A work table stands on a machine deck, and this leg holds the two apart. The deck's upper face and the underside of the table's base plate are 125 mm apart and parallel. Both are 8 mm aluminium, with one 9 mm hole each on the leg's axis, the upper one countersunk. An arm hinged to the table can load a leg with 1 kN up or down and 210 N sideways. It is a dry lab, and 40 legs are needed a year.

The sideways load decides the leg's width. Held at both ends, it sees 210 N x 62.5 mm = 13 N m at each plate. On a 40 mm square foot the screw has a 20 mm lever, so the moment adds about 660 N to the 1 kN pull, which an M8 carries easily. A thin round pillar would have a much shorter lever.

I use 40 x 40 slot profile in 6063. Its core hole of 6.8 mm is already the tapping size for M8, so the piece only has to be sawn to 125 mm and tapped 26 mm deep at both ends. With about 680 mm² of section the axial stress is about 1.5 MPa. Solid bar would be heavier and would need drilling. The sawn length sets the table's height, so all the legs are cut against one stop.

The part in CadQuery (millimetres):

```python
"""Short leg."""

import cadquery as cq

CORE = {3: 2.5, 4: 3.3, 5: 4.2, 6: 5, 8: 6.8, 10: 8.5, 12: 10.2, 16: 14}
TUBE = 40
BASE_Z = 142  # centre of the base tubes
BASE_TOP = BASE_Z + TUBE / 2
DECK_T = 8
DECK = BASE_TOP + DECK_T
SUB_T, TABLE_T, TABLE = 8, 12, 315
SUB = TABLE - TABLE_T
SUB_LOW = SUB - SUB_T
PROFILE, SLOT, LIP, SLOT_WIDE, SLOT_DEEP = 40, 8.2, 4.5, 20.5, 12.2
HALF = PROFILE / 2
PROFILE_VOID = (11.6, 18.4)


def profile_outline():
    """One quarter of the slot profile, turned four times."""
    root = HALF - SLOT_DEEP
    half = [(HALF - 1, HALF), (SLOT / 2, HALF), (SLOT / 2, HALF - LIP), (SLOT_WIDE / 2, HALF - LIP), (SLOT_WIDE / 2, 12.4), (root - 2.15, root)]
    quarter = half + [(-x, y) for x, y in reversed(half)]
    return [p for c, s in ((1, 0), (0, 1), (-1, 0), (0, -1)) for p in [(c * x - s * y, s * x + c * y) for x, y in quarter]]


def profile(length, tapped_ends=()):
    """Slot profile along z from 0; its core is tapped M8 at the ends named by their z."""
    a, b = PROFILE_VOID
    body = (
        cq.Workplane("XY")
        .polyline(profile_outline())
        .close()
        .rarray(a + b, a + b, 2, 2)
        .rect(b - a, b - a)
        .moveTo(0, 0)
        .circle(CORE[8] / 2)
        .extrude(length)
    )
    for z in tapped_ends:
        end = body.faces(">Z" if z else "<Z").workplane(origin=(0, 0, z))
        body = end.hole(8, min(length, 26))
    return body


leg = profile(SUB_LOW - DECK, (0, SUB_LOW - DECK))

result = leg
```
